Datum: the centre of a round floor robot, 350 mm across; y is forward.
- The pad wets and rubs the floor under the robot's rear. Owners pull it off by hand to wash it.
- It is carried by a flat plate whose underside is 3 mm above the floor. The plate is 248 mm wide. Its front edge is at y = -77 with 10 mm corners, and its rear follows a radius of 170.5 mm.
- The plate moves 2 mm forward and back from its middle place, 480 times a minute, pressed down with 2.4 N.
- Water drips onto the pad's top through four holes at x = ±48 and ±88, y = -140.
- The moving pad must stay within the robot's outline, and behind y = -70.
- Low things that the robot's body passes over, such as a lamp's foot, can touch it.
- 200,000 a year with the robots, spares apart.

The pad has to spread water from four points over its whole width, so it is an absorbent microfibre felt, without holes. At 3 mm it fills the space under the plate. Its fibres catch on hook tape, so it peels off for washing and needs no pockets or straps.

Its outline is the plate's, grown by 1.5 mm all round. The soft edge then touches low things before the hard plate does. At the rear that gives a radius of 172 mm, and 174 mm at the end of the stroke, still inside the robot's 175 mm. The front edge comes to y = -73.5 at most.

The area is about 20,000 mm², so 2.4 N presses with only 120 Pa. Rubbing must do the work, and how well it lifts dried drips is to be tested.

A flat shape like this is cut from sheet on a steel-rule die in one stroke.

CAD program (CadQuery, mm):

```python
"""Mop pad."""

import cadquery as cq

MOP_PAD_T = 3
MOP_PLATE_R = 170.5
MOP_FRONT_Y = -77
MOP_HALF_W = 124
MOP_CORNER_R = 10
OVERHANG = 1.5  # the pad stands out past the plate all round

front_y = MOP_FRONT_Y + OVERHANG
back_y = -200 - OVERHANG

# straight front and sides, with rounded front corners
bounds = (
    cq.Workplane("XY", origin=(0, back_y, 0))
    .box(2 * (MOP_HALF_W + OVERHANG), front_y - back_y, MOP_PAD_T, centered=(True, False, False))
    .edges("|Z")
    .edges(">Y")
    .fillet(MOP_CORNER_R + OVERHANG)
)

mop_pad = (
    cq.Workplane("XY")
    .circle(MOP_PLATE_R + OVERHANG)
    .extrude(MOP_PAD_T)
    .intersect(bounds)
)

result = mop_pad
```
